- Carries the wheel motor of a small indoor robot and lets its drive belt be tensioned.
- Datum: motor axis, x along the tensioning direction.
- Motor: 0.9 kg, 147 mm long, 45 mm gearhead, 18 mm pilot 2 mm high, four M4 threads on a 35 mm circle at 45 degrees.
- Lies on a 4 mm aluminium plate with a window for the pulley. The plate has three slots for M5 screws, each with 3 mm of travel along x, centred at (27, 16), (27, -16) and (-2, -33).
- Screws are turned from the pulley's side, with the belt on; nothing behind can be reached to hold a nut.
- Belt pull: up to 190 N.
- Dry, indoors. 20 a year.

With no access for nuts, the threads have to be in the slide itself. I make it from 4 mm S355 plate: an M5 thread gets five full turns there, and steel stands repeated tensioning better than aluminium. Laser cutting gives the outline and holes without tooling, and the three M5 holes are then drilled and tapped.

An 18.2 mm hole centres the motor on its pilot, so the four 4.5 mm screw holes only clamp. The three M5 threads match the plate's slots and stand to two sides of the motor, where friction holds the 190 N of belt pull. The outline runs round them with at least 8 mm from each centre to the edge, which makes a plate of 57 x 65 mm with 6 mm corners. It is blackened against rust.

The model, in build123d:

```python
"""Motor slide. Carries the wheel motor, and is locked with the belt on."""

import math
from build123d import *

PLATE_T = 4
CLEAR = {2: 2.4, 2.5: 2.9, 3: 3.4, 4: 4.5, 5: 5.5, 6: 6.6}  # ISO 273 clearance holes
MOTOR_PILOT = 18
MOTOR_CIRCLE = 35
SLIDE_SCREWS = [(27, 16), (27, -16), (-2, -33)]
CUT = Mode.SUBTRACT


def polar(radius, angle):
    return radius * math.cos(math.radians(angle)), radius * math.sin(math.radians(angle))


def four_on(circle):
    return [polar(circle / 2, 45 + 90 * k) for k in range(4)]


def circles(d, points, mode=CUT):
    with Locations(*points):
        Circle(d / 2, mode=mode)


def rounded(points, radius):
    with BuildSketch() as outline:
        Polygon(*points, align=None)
        fillet(outline.vertices(), radius)
    return outline.sketch


with BuildPart() as part:
    with BuildSketch():
        add(rounded([(-22, 24), (-22, -20), (-10, -41), (6, -41), (35, -22), (35, 24)], 6))
        circles(MOTOR_PILOT + 0.2, [(0, 0)])
        circles(CLEAR[4], four_on(MOTOR_CIRCLE))
        circles(5, SLIDE_SCREWS)
    extrude(amount=PLATE_T)

result = part.part
```
